- Closes half of the opening in a deck through which a robot's turret rises, and presses a rubber sheet onto a rim.
- Datum: the turret's vertical axis; x to the side, y to the rear.
- Rim: 14 mm wide, outside x ±128, y −107 to 183, corner radius 7.
- M4 threads: at x ±121, five from y −100 to 176, 69 apart; at x ±11 and ±66, on y −100 and 176.
- The sheet is 1.5 mm thick and must be squeezed by 0.25 mm all along the rim, which takes about 7 N per mm.
- The turret turns, with radius 84; keep at least 3 mm away.
- The robot is already in place when the cover goes on.
- Saline spills.
- 60 a year, a left and a right for each machine.

The robot stands in the opening, so a closed ring can't be fitted. The cover is half a ring, split at x = 0 with a 0.5 mm gap. It is flat with plain holes, so the same piece turned over serves the other side.

Thickness comes from the squeeze. Between screws 69 mm apart, a strip as wide as the rim bows by w L⁴ / 384 E I. At 3 mm that is 0.06 mm of the 0.25. At 2 mm it would be 0.21 mm, and the seal would be almost unsqueezed midway.

The inner edge has radius 88, which leaves 4 mm to the turret for the rubber's lip to bridge. Nine 4.5 mm holes clear the M4 screws. DC01 sheet is laser-cut, deburred and painted against saline. No bend is needed, so no tool either.

The model, in OpenSCAD:

```openscad
// Well cover.

$fn = 96;

CLEAR_4 = 4.5;
WELL_COVER = [128, -107, 183];
WELL_COVER_T = 3;
WELL_COVER_R = 7;
WELL_RIM_W = 14;
WELL_SCREW_ROWS = 5;
WELL_SCREWS_X = [11, 66];
WELL_GAP = 4;
RIM_R = 84;
eps = 0.01;

// the middle line of the well's rim
RIM_SIDE = WELL_COVER[0] - WELL_RIM_W / 2;
RIM_FRONT = WELL_COVER[1] + WELL_RIM_W / 2;
RIM_BACK = WELL_COVER[2] - WELL_RIM_W / 2;

WELL_COVER_HOLES = concat(
    [for (k = [0 : WELL_SCREW_ROWS - 1])
        [RIM_SIDE, RIM_FRONT + (RIM_BACK - RIM_FRONT) * k / (WELL_SCREW_ROWS - 1)]],
    [for (x = WELL_SCREWS_X, y = [RIM_FRONT, RIM_BACK]) [x, y]]
);

module well_outline() {
    half = WELL_COVER[0];
    front = WELL_COVER[1];
    back = WELL_COVER[2];
    offset(r = WELL_COVER_R)
        offset(delta = -WELL_COVER_R)
            translate([-half, front])
                square([2 * half, back - front]);
}

module cover() {
    linear_extrude(height = WELL_COVER_T, center = true)
        difference() {
            well_outline();
            circle(r = RIM_R + WELL_GAP, $fn = 360);
            translate([-WELL_COVER[0] - eps, WELL_COVER[1] - eps])
                square([WELL_COVER[0] + 0.25 + eps, WELL_COVER[2] - WELL_COVER[1] + 2 * eps]);
            for (p = WELL_COVER_HOLES)
                translate(p)
                    circle(d = CLEAR_4);
        }
}

cover();
```
